The side lever of a three-pole switch turns this shaft, and two cranks on it move the blades.

- Datum: the shaft's axis at the middle pole; distances run right.
- Bearings: brackets with 14.4 mm bores, at -124 to -121 and 121 to 124.5 mm.
- Fixed to it, bored 14.1 mm: cranks at ±42.5 mm, a stop cam at 116.1 to 120.1 mm.
- A wave washer pushes the shaft left with 35 N, against the left bracket's inner face.
- Lever socket: mouth at 168 mm, 20 mm deep. A 5 mm pin at 171 mm drives it and an M6 screw at 180 mm keeps it on, both square to the lever.
- 250 N at the grip, 152 mm from the axis and 230 mm right, stopped at cam or cranks.
- Live copper lies 17 mm from the axis; keep 8 mm clear.
- The shaft earths the lever.
- 10,000 a year.

The hand twists the shaft with 250 N x 152 mm = 38 N m. It also bends it at the right bracket with 250 N x 107 mm = 26.7 N m. In a 14 mm bar these make 157 MPa. Cross holes and the cranks' stop raise that to an estimated half of yield, still to be tested. S355 stands that and welds well to cranks and cam.

At 14 mm the shaft runs freely in its bearings and leaves 17 - 7 = 10 mm of air to live copper.

It is sawn from bright bar, so the journals need no turning. The right end stops at 187 mm, 1 mm short of the socket's bottom.

Three parallel cross holes take the drive pin, the M6 screw and, at -117.5 mm, a 4 mm rivet whose head bears on the left bracket. Zinc goes on after welding, then paint everywhere but on the earthing faces.

The part in build123d (millimetres):

```python
"""Shaft."""

from build123d import *

SHAFT_D = 14
M6 = 6
SHAFT_LEFT, SHAFT_RIGHT, SHAFT_CHAMFER = -134, 187, 0.8
BRACKET_X = 121
STOP_RIVET_D, RIVET_HEAD = 4, 1.75
STOP_RIVET_X = -(BRACKET_X - RIVET_HEAD * STOP_RIVET_D / 2)
SOCKET_X = 168
DRIVE_PIN_D = 5
DRIVE_PIN_X = 3
LEVER_SCREW_X = 12
CROSS_HOLES = ((STOP_RIVET_X, STOP_RIVET_D + 0.1), (SOCKET_X + DRIVE_PIN_X, DRIVE_PIN_D), (SOCKET_X + LEVER_SCREW_X, M6))

with BuildPart() as shaft:
    with BuildSketch(Plane.YZ.offset(SHAFT_LEFT)):
        Circle(SHAFT_D / 2)
    extrude(amount=SHAFT_RIGHT - SHAFT_LEFT)
    chamfer(shaft.edges().filter_by(GeomType.CIRCLE), SHAFT_CHAMFER)
    for x, d in CROSS_HOLES:
        with Locations((x, 0)):
            Hole(d / 2)

result = shaft.part
```
